- Job: the left lengthwise wall of a delivery robot's chassis. It carries the load deck down to the floor pan.
- Datum: x from the centreline, y rearward from the drive axle, z up from the pan's top face. The pan is 3 mm steel.
- Deck: a 20 mm square tube along x = 130, underside at z = 259, held by M6 screws at y = -185, 80 and 300.
- Cross walls, 2 mm thick, meet it at y = -208 and 20, each with a 30 mm high tab centred at z = 64.
- Electronics brackets weld to its inner face at y = -170, 40 and 250, from z = 131 to 153.
- A sensor bay's floor lies at z = 25.8 over everything ahead of y = -233. The front castor is at y = -270 and needs support from this wall.
- A cable crosses at y = 292, z = 204, in a grommet for a 12 mm hole.
- Battery and electronics fill the space inside x = 110; stay ahead of y = 340.
- Load: about 600 N down from the deck. Dry, indoors.
- 400 a year.

The wall joins a steel pan and steel cross walls by welding, so it is 2 mm S235, laser-cut and folded. Its web stands at x = 112. The 30 mm flanges along the top and rear edges turn outward, which keeps the battery's side flat. The top flange lies under the deck tube and has holes for pressed-in M6 nuts.

Four tabs, 30 mm long and 2.5 mm deep, drop into the 3 mm pan and set the position before welding without standing proud below. Slots of 2.4 mm do the same for the cross walls.

Ahead of y = -218 the web shrinks to a toe 23 mm high. It passes under the sensor bay with 2.8 mm to spare and runs on to y = -340, past the castor.

Seven windows with 15 mm corners take out about 1 kg. Between the two rows a solid band 34 mm high remains, where the electronics brackets are welded.

CAD program (CadQuery, mm):

```python
"""Left bulkhead. Here z is measured from the ground, so the pan's top face is at z = 131."""

import cadquery as cq

FRAME_T = 2
PAN_T = 3
PLAY = 0.4  # where cut, folded or welded pieces go into one another
BODY_TOP = 412
CASTOR_H = 128
PAN_Z = CASTOR_H
PAN_TOP = PAN_Z + PAN_T
BULKHEAD_X, BULKHEAD_FRONT, BULKHEAD_REAR, BULKHEAD_FLANGE = 112, -218, 330, 30
TOE_Y, TOE_H = -340, 23
TAB_L, SIDE_TABS = 30, (-290, -160, 80, 280)
CROSS_YS = (-208, 20)
CROSS_TAB_Z = 64
BEAM = 20
BEAM_X = 130
DECK_SCREW_YS = (-185, 80, 300)
DECK_Z = BODY_TOP - FRAME_T
BEAM_Z = DECK_Z - BEAM
CLINCH = {4: (5.4, 7.9, 2), 5: (6.4, 8.7, 2), 6: (8.7, 11, 4)}  # hole, body, height
SIDE_GROMMET = (12, 8, 16)


def folded(plane, edge, t, width):
    """A folded flange, centred on the plane: its outer face is at edge, and a short leg laps the web."""
    x, end = BULKHEAD_X, edge - 2 * t - 10
    return (
        plane.moveTo(outer, edge)
        .lineTo(x + 2 * t, edge)
        .tangentArcPoint((x, edge - 2 * t), relative=False)
        .lineTo(x, end)
        .lineTo(x + t, end)
        .lineTo(x + t, edge - 2 * t)
        .tangentArcPoint((x + 2 * t, edge - t), relative=False)
        .lineTo(outer, edge - t)
        .close()
        .extrude(width / 2, both=True)
    )


top, rear, outer = BEAM_Z - 2 * FRAME_T, BULKHEAD_REAR - 2 * FRAME_T, BULKHEAD_X + BULKHEAD_FLANGE
web = cq.Workplane("YZ", origin=(BULKHEAD_X, 0, 0))

# its toe runs under the lidar slot to the front castor
bulkhead = (
    web.polyline([
        (TOE_Y, PAN_TOP), (rear, PAN_TOP), (rear, top - FRAME_T), (rear - FRAME_T, top), (BULKHEAD_FRONT + 16, top),
        (BULKHEAD_FRONT, top - 16), (BULKHEAD_FRONT, PAN_TOP + TOE_H), (TOE_Y + 12, PAN_TOP + TOE_H), (TOE_Y, PAN_TOP + 10),
    ])
    .close()
    .extrude(FRAME_T)
    .edges("|X")
    .edges(cq.selectors.NearestToPointSelector((BULKHEAD_X + FRAME_T / 2, BULKHEAD_FRONT, PAN_TOP + TOE_H)))
    .fillet(8)
)
bulkhead = bulkhead.union(
    web.pushPoints([(y, PAN_TOP) for y in SIDE_TABS]).rect(TAB_L, 2 * PAN_T - 1).extrude(FRAME_T)
)
for y, z, length, height in ((-46, 207, 100, 98), (72, 205, 68, 102), (225, 205, 164, 102), (-166, 210, 50, 90),
                             (-88, 329, 200, 78), (86, 329, 96, 78), (206, 329, 96, 78)):
    window = (
        cq.Workplane("YZ", origin=(BULKHEAD_X, y, z))
        .rect(length, height)
        .extrude(FRAME_T)
        .edges("|X")
        .fillet(15)
    )
    bulkhead = bulkhead.cut(window)
bulkhead = bulkhead.cut(
    web.pushPoints([(y, PAN_TOP + CROSS_TAB_Z) for y in CROSS_YS])
    .rect(FRAME_T + PLAY, TAB_L + 2 * PLAY)
    .extrude(FRAME_T)
)

y0, y1, z1 = BULKHEAD_FRONT + 16, rear - FRAME_T, top - FRAME_T
top_flange = folded(cq.Workplane("XZ", origin=(0, (y0 + y1) / 2, 0)), BEAM_Z, FRAME_T, y1 - y0)
rear_flange = folded(cq.Workplane("XY", origin=(0, 0, (PAN_TOP + z1) / 2)), BULKHEAD_REAR, FRAME_T, z1 - PAN_TOP)
bulkhead = bulkhead.union(top_flange).union(rear_flange)

deck_screws = (
    cq.Workplane("XY", origin=(0, 0, BEAM_Z))
    .pushPoints([(BEAM_X, y) for y in DECK_SCREW_YS])
    .circle(CLINCH[6][0] / 2)
    .extrude(-FRAME_T)
)
side_grommet = web.moveTo(292, 335).circle(SIDE_GROMMET[0] / 2).extrude(FRAME_T)
bulkhead = bulkhead.cut(deck_screws).cut(side_grommet)

result = bulkhead
```
